- Job: a grey accent on the lower left ribs of a toy robot's white ABS chest.
- Datum: x from the body's middle, z above the floor, depth forward from the torso's seam.
- The torso surface under it, as (x, depth), runs through rounded corners: at z 199 (16, 27.8), (32.3, 22.8), (38.5, 15); at z 208 (16.5, 29.2), (35, 24), (42.3, 16.5); at z 216 (17, 30.5), (38.5, 25), (47, 18). Beyond the last corner the side drops back, leaning only 2.5 degrees.
- The torso has two 2.55 mm holes, parallel to the depth axis, at (28.5, 204.5) and (35, 207.5) in x and z.
- Raised armour lies above. Its lower edge runs from (23, 209.8) to (46.3, 215.3) in x and z.
- Loads: fingers and knocks, indoors.
- 100,000 a year.

The panel has to lie on a surface that curves both ways, so I take its underside from the torso itself, 0.08 mm out to leave room for cement. It is about 2.5 mm thick and moulded in grey ABS, which needs no paint and cements well to a shell of the same plastic.

Two 2.4 mm pegs enter the holes by 3 mm. Two of them fix both place and angle while the cement sets. They stand parallel to the depth axis, which is also the mould's pull, so no slide is needed.

The top edge follows the armour and stays at least 0.5 mm below it. Toward the robot's side I end the panel at a depth of 18 mm, square to the pull. Otherwise it would run on down the steep side as a narrow lip. The edges have 2 degrees of draft.

CAD program (CadQuery, mm):

```python
"""Left rib panel."""

import math
from itertools import accumulate
import cadquery as cq
from cadquery import Vector

LEAN = math.tan(math.radians(2.5))  # draft of the shells' sides
END_LEAN = math.tan(math.radians(1.5))  # draft of their ends
CEMENT = 0.08  # gap under a cemented panel
PEG = 2.4  # pegs of the panels

WAIST = 183
TORSO_ROWS = [  # z, half width; front: depth of the side, cheek (x, depth), middle (x, depth)
    (WAIST, 37.5, 14, 32.6, 22.2, 16, 26.5),
    (191.5, 38.2, 14.3, 32.3, 22.3, 16, 27),
    (199, 39.2, 15, 32.3, 22.8, 16, 27.8),
    (208, 43, 16.5, 35, 24, 16.5, 29.2),
    (216, 47.8, 18, 38.5, 25, 17, 30.5),
    (231, 51.5, 20, 41, 26, 17, 32),
    (245, 53.6, 19.5, 43, 25, 17, 33),
    (260, 49.8, 19.5, 40, 25, 17, 32),
    (277, 45.2, 17, 35, 21.5, 16, 28),
    (287, 42.3, 13, 31, 17.5, 15, 23.5),
    (291.5, 38, 11, 29, 16.5, 14, 20),
    (295, 33.8, 9.5, 27.5, 13.5, 13, 15.5),
    (299, 31.5, 8, 26, 10.5, 12, 12),
    (306, 30.8, 7, 25, 9, 12, 10.5)]  # the shoulders run up into the collar
START, END = TORSO_ROWS[0][0], TORSO_ROWS[-1][0]
BLEND, STEP = 6, 3.4
RIB_PANEL = [(20, 201.2, 1.5), (35, 197.8, 2), (42.5, 199.5), (45.3, 214.2, 1.5), (33, 211.7, 6), (24.3, 207.4, 2)]
RIB_T, RIB_PEGS, RIB_END = 2.6, [(28.5, 204.5), (35, 207.5)], 18
RIB_DRAFT = math.tan(math.radians(2))


def point(x, z, depth):
    return Vector(x, -depth, z)


def barrel(width, side, u1, d1, u2, d2):
    """A symmetric half section: side, cheek and crowned middle."""
    top = width - LEAN * side
    return [(-width, 0), (-top, side), (-u1, d1), (-u2, d2), (0, d2 + 0.6), (u2, d2), (u1, d1), (top, side), (width, 0)]


def fine_sections(rows):
    """Closely spaced (place, corners), on curves through the rows that never overshoot them."""
    steps = [math.hypot(b[0] - a[0], max(abs(q - p) for p, q in zip(a[1:], b[1:]))) for a, b in zip(rows, rows[1:])]
    rates = [[(q - p) / h for p, q in zip(a, b)] for a, b, h in zip(rows, rows[1:], steps)]
    slopes = [rates[0], *([2 * p * q / (p + q) if p * q > 0 else 0 for p, q in zip(a, b)] for a, b in zip(rates, rates[1:])), rates[-1]]
    run, count, fine = [0, *accumulate(steps)], min(max(round(sum(steps) / STEP), 8), 44), []
    for i in range(8 * count + 1):
        s = run[-1] * i / (8 * count)
        k = max(j for j in range(len(steps)) if run[j] <= s)
        t, h = (s - run[k]) / steps[k], steps[k]
        row = [(1 + 2 * t) * (1 - t) ** 2 * a + t * (1 - t) ** 2 * h * p + t * t * (3 - 2 * t) * b + t * t * (t - 1) * h * q
               for a, b, p, q in zip(rows[k], rows[k + 1], slopes[k], slopes[k + 1])]
        fine.append((row[0], barrel(*row[1:])))
    return fine


FINE = fine_sections(TORSO_ROWS)


def corners(place):
    place = min(max(place, START), END)
    (a, low), (b, high) = next((p, q) for p, q in zip(FINE, FINE[1:]) if q[0] >= place - 1e-9)
    t = (place - a) / (b - a)
    return [Vector(p[0] + (q[0] - p[0]) * t, p[1] + (q[1] - p[1]) * t) for p, q in zip(low, high)]


def inset(place, wall):
    """The section's corners, moved out by a negative wall, measured square to the surface."""
    here = corners(place)
    normals = [Vector((b - a).y, -(b - a).x).normalized() for a, b in zip(here, here[1:])]
    near = [(wall * math.cos(t), corners(place + abs(wall) * math.sin(t))) for t in (k * math.pi / 14 for k in range(-6, 7))]
    out = []
    for k, p in enumerate(here):
        a, b = normals[max(k - 1, 0)], normals[min(k, len(normals) - 1)]
        along_a, along_b = (min(reach + (other[k] - p).dot(n) for reach, other in near) for n in (a, b))
        mean, turn = a + b, a - b
        out.append(p + mean * ((along_a + along_b) / mean.dot(mean)) + turn * ((along_a - along_b) / (turn.dot(turn) + 0.15)))
    for order, way in ((range(len(out) // 2), 1), (range(len(out) - 1, len(out) // 2, -1), -1)):  # the draft holds here too
        for k in order:
            least = out[k].x + way * max(0.8 * LEAN * (out[k + way].y - out[k].y), 0.02)
            if way * (out[k + way].x - least) < 0:
                out[k + way] = Vector(least, out[k + way].y)
    return out


def toward(a, b):
    return a + (b - a).normalized() * min(BLEND, (b - a).Length / 3)


def control_points(place, wall):
    """The control points of a section; they run on past the parting."""
    p = inset(place, wall)
    past = 2.4 - 0.2 * wall
    ends = [Vector(q.x + way * LEAN * (past + q.y), -past) for q, way in ((p[0], -1), (p[-1], 1))]
    p = [ends[0], *p[1:-1], ends[1]]
    rounded = [q for a, b, c in zip(p, p[1:], p[2:]) for q in (toward(b, a), b, toward(b, c))]
    return [p[0], toward(p[0], p[1]), *rounded, toward(p[-1], p[-2]), p[-1]]


def bspline(p):
    """A cubic B-spline with evenly spaced knots, from its control points."""
    knots = [
        p[0],
        p[1] * (1 / 4) + p[2] * (7 / 12) + p[3] * (1 / 6),
        *((a + b * 4 + c) * (1 / 6) for a, b, c in zip(p[2:-4], p[3:-3], p[4:-2])),
        p[-2] * (1 / 4) + p[-3] * (7 / 12) + p[-4] * (1 / 6),
        p[-1],
    ]
    tangents = [(p[1] - p[0]) * 3, (p[-1] - p[-2]) * 3]
    return cq.Edge.makeSpline(knots, tangents=tangents, parameters=[float(k) for k in range(len(knots))], scale=False)


def torso(wall):
    """The front of the torso, larger all round by a negative wall."""
    wires, zone = [], (END - START) / 4
    first, last = START + wall, END - wall
    for place, _ in FINE[::8]:
        place = first + (place - START) * (last - first) / (END - START)
        tilt = END_LEAN * (max(1 - (place - first) / zone, 0) - max(1 - (last - place) / zone, 0))
        points = [point(q.x, place + tilt * q.y, q.y) for q in control_points(place, wall)]
        wires.append(cq.Wire.assembleEdges([bspline(points), cq.Edge.makeLine(points[-1], points[0])]))
    return cq.Workplane(obj=cq.Solid.makeLoft(wires))


def outline_wire(outline, depth, grow):
    """A convex outline of (x, z) or (x, z, corner radius), grown all round."""
    p = [Vector(q[0], q[1]) for q in outline]
    bends = []
    for k, here in enumerate(p):
        a, b = (here - p[k - 1]).normalized(), (p[(k + 1) % len(p)] - here).normalized()
        here = here + Vector(a.y + b.y, -a.x - b.x) * (grow / (1 + a.dot(b)))
        if len(outline[k]) > 2:
            r, bend = outline[k][2] + grow, math.acos(a.dot(b))
            leg = r * math.tan(bend / 2)
            bend_points = [here - a * leg, here + (b - a).normalized() * (r / math.cos(bend / 2) - r), here + b * leg]
        else:
            bend_points = [here]
        bends.append([point(q.x, q.y, depth) for q in bend_points])
    edges = []
    for c, following in zip(bends, bends[1:] + bends[:1]):
        if len(c) > 1:
            edges.append(cq.Edge.makeThreePointArc(*c))
        edges.append(cq.Edge.makeLine(c[-1], following[0]))
    return cq.Wire.assembleEdges(edges)


def surface_depth(body, spot):
    """How far out a body's surface lies at a spot."""
    line = cq.Edge.makeLine(point(*spot, 0), point(*spot, 100))
    return max(-v.Y for v in line.intersect(body.val()).Vertices())


def make_left_rib_panel():
    """A coloured panel that follows a shell's surface, with two pegs into it."""
    seat = torso(-CEMENT)
    depths = [surface_depth(seat, p) for p in RIB_PEGS]
    middle = sum(depths) / len(depths)
    prism = cq.Solid.makeLoft(
        [outline_wire(RIB_PANEL, depth, (middle - depth) * RIB_DRAFT) for depth in (RIB_END, middle + 10)], True
    )
    panel = torso(-RIB_T).intersect(cq.Workplane(obj=prism)).cut(seat)
    peg_room = torso(-RIB_T / 2)
    for spot, depth in zip(RIB_PEGS, depths):
        peg = cq.Workplane("XZ", origin=(0, 3 - depth, 0)).moveTo(*spot).circle(PEG / 2).extrude(8)
        panel = panel.union(peg.intersect(peg_room))
    return panel


result = make_left_rib_panel()
```
